- One touch surface for three keys on top of a household robot; lights on the board below must show through.
- Datum: top face of the key board, at the middle key.
- Switch buttons: at x 0 and ±21 mm, tops 1.5 mm high.
- Two foam pads, 6 mm across and 3 mm high, stand on the board at x ±10.5 mm and push the part up.
- Top panel: from 5.4 to 8 mm high, with a round-ended opening of 61.4 × 15.4 mm. It holds the part down.
- Deck below the panel: round-ended opening of 66.2 × 20.2 mm.
- Pressing any key must work its switch. A push on the whole surface must stop after 0.65 mm.
- Wet fingers and household cleaners.
- Yearly need: 200,000.

Three loose keys would need three guides and could rattle. One strip that rocks on the two foam pads does the same work, tilting toward an outer key and sinking level under the middle one.

It is moulded in smoked PC, which lets the lights through and stands knocks. The visible part is 61 × 15 mm, 0.2 mm clear of the panel all round, and ends 0.1 mm below its top. A hidden flange of 65 × 19 mm catches under the panel, and takes the gate so that no mark shows.

Two hollow seats squeeze the pads from 3 to 2.2 mm, which holds the flange up without play. Three plungers of 2.4 mm end above the switches, the middle one by 0.25 mm and the outer two by 0.37 mm, so none is pressed at rest. Four feet end 0.65 mm above the board and stop a push on the whole strip there at the latest; a middle button with the usual stroke of 0.25 mm stops it sooner, at 0.5 mm. A press on an outer key ends on that key's switch, after 0.62 mm: the far end stays up under the panel, so the middle plunger sinks only 0.38 mm and pushes its button in by 0.13 mm, about half its stroke.

The outer plungers are 0.12 mm shorter for the sake of the middle key. Under it three equal plungers would meet their buttons after the same 0.25 mm, so the outer switches could close too. Now the middle button ends the push when the outer ones are only 0.13 mm in. Still shorter ones would let an outer key push the middle button further. Either way 0.12 mm is left before a wrong switch closes, and differences in height between the switches and between the plungers must stay within that.

A finger that lands between two keys can still close both switches. The controller's programmer is asked to take the first one that closes, and to ignore the others until the release.

A shallow dish in the top guides the finger.

CAD program (CadQuery, mm):

```python
"""Key strip. The origin lies on the floor under the robot, below the middle key; the key board's top face is at z = 74."""

import cadquery as cq


def both(*spots):
    """Each spot on the right and its twin on the left."""
    return [(side * x, y) for side in (1, -1) for x, y in spots]


DRAFT = 1
LID_TOP = 82
DECK_TOP = 79.4
KEY_PITCH = 21
KEY_STRIP = (61, 15)
KEY_BOARD_Z = 72.4
KEY_TRAVEL = 0.65
KEY_FLANGE = 1.3
KEY_PAD_T = 3
BOARD_T = 1.6


def level(z):
    """A horizontal workplane at height z."""
    return cq.Workplane("XY", origin=(0, 0, z))


def pins(d, start, end, spots):
    """Round pins from level start to level end; they narrow on the way by the draft."""
    return level(start).pushPoints(spots).circle(d / 2).extrude(end - start, taper=DRAFT)


length, width = KEY_STRIP
strip = (
    level(DECK_TOP - KEY_FLANGE)
    .slot2D(length + 4, width + 4)
    .extrude(KEY_FLANGE)
    .union(level(DECK_TOP).slot2D(length, width).extrude(LID_TOP - 0.1 - DECK_TOP))
    .cut(level(LID_TOP - 0.1).slot2D(length - 1.2, width - 1.2).extrude(-0.6, taper=70))
    .cut(level(DECK_TOP - KEY_FLANGE).slot2D(length - 3, width - 3).extrude(KEY_FLANGE + 0.1))
)

strip = strip.union(pins(2.4, DECK_TOP + 0.1, KEY_BOARD_Z + BOARD_T + 1.75, [(0, 0)]))  # middle plunger
strip = strip.union(pins(2.4, DECK_TOP + 0.1, KEY_BOARD_Z + BOARD_T + 1.87, both((KEY_PITCH, 0))))  # outer plungers, shorter so that the middle key closes only its own switch
feet = both((KEY_PITCH / 2, width / 2 + 0.5), (KEY_PITCH / 2, -width / 2 - 0.5))
strip = strip.union(pins(1.8, DECK_TOP - KEY_FLANGE, KEY_BOARD_Z + BOARD_T + KEY_TRAVEL, feet))  # feet that end its travel

seats, pressed = both((KEY_PITCH / 2, 0)), KEY_BOARD_Z + BOARD_T + 0.73 * KEY_PAD_T
strip = strip.union(pins(5.4, DECK_TOP + 0.1, pressed, seats))
strip = strip.cut(pins(3, pressed, DECK_TOP + 0.1, seats))

result = strip
```
